- This piece brings gas into a valve manifold through a 1/4 in metal face seal. Its bead presses a gasket against the customer's gland.
- Inner end: butt welded to a lip 9.53 outside, 0.89 wall, on the manifold block.
- Outer end: sealing bead on a 7.85 mm circle.
- A captive nut, 20.6 long, pulls it from behind. The nut's back bore is 9.7 and its inner bore 12.9; its shoulder bears 4.8 mm behind the bead's crest.
- The nut must slide back far enough to bare the bead when the gasket is changed.
- With its nut, the connection may reach 60 mm from the block.
- Gas from vacuum to 10 bar at 200 °C: metal-organic vapour or inert gas. Helium leakage below 1e-9 mbar l/s, wetted surface Ra 0.25 µm.
- 400 a year.

The joint has to hold helium at 200 °C, so both ends are metal to metal: a weld on the block and a bead on a gasket. I turn the gland from 316L bar and cut the bead in one pass. The bead has a 1 mm radius and stands 0.4 proud of the head.

The neck is 9.53 with a 7.75 bore, the same wall as the weld lip. That bore stops 20 mm in and a 4.6 bore goes on, because 7.75 right through would cut away the inner half of the bead. It also leaves a wall of 2.5 mm at the collar, where the nut pulls.

The collar is 12.65 across and 2 long, which centres it in the nut's 12.9 bore and gives the nut's shoulder about 52 mm² to bear on. It cannot pass the 9.7 back bore, so the nut goes on before welding.

At 28 mm overall, a nut pushed back to the block leaves the bead 7.4 mm clear of its mouth.

CAD program (CadQuery, mm):

```python
"""Gland."""

from math import radians, tan
import cadquery as cq

POINT = 140
PORT_D = 4.6
TUBE_D, TUBE_BORE = 9.53, 7.75
BEAD_D, BEAD_H, BEAD_R = 7.85, 0.4, 1
NOSE_L = 4.8
GLAND_L, GLAND_HEAD, GLAND_COLLAR, COLLAR_L, GLAND_DRILLED = 28, 11.4, 12.65, 2, 20


def rod(d, z0, z1):
    return cq.Workplane("XY", origin=(0, 0, z0)).circle(d / 2).extrude(z1 - z0)


def turned(*points):
    """Revolves a half section, given as (diameter, z)."""
    half = cq.Workplane("XZ").polyline([(d / 2, z) for d, z in points]).close()
    return half.revolve(360, (0, 0), (0, 1))


def point_length(d):
    return d / 2 / tan(radians(POINT / 2))


def drilled(d, deep):
    """A blind hole up from z = 0, with the drill's point."""
    return turned((0, 0), (d, 0), (d, deep), (0, deep + point_length(d)))


def bead(tip):
    return (
        cq.Workplane("XZ")
        .moveTo(BEAD_D / 2, tip - BEAD_R)
        .circle(BEAD_R)
        .revolve(360, (0, 0), (0, 1))
    )


shoulder = GLAND_L - NOSE_L
gland = (
    rod(TUBE_D, 0, shoulder)
    .union(rod(GLAND_COLLAR, shoulder, shoulder + COLLAR_L))
    .union(rod(GLAND_HEAD, shoulder, GLAND_L - BEAD_H))
    .union(bead(GLAND_L))
    .cut(rod(PORT_D, 0, GLAND_L))
    .cut(drilled(TUBE_BORE, GLAND_DRILLED))
)

result = gland
```
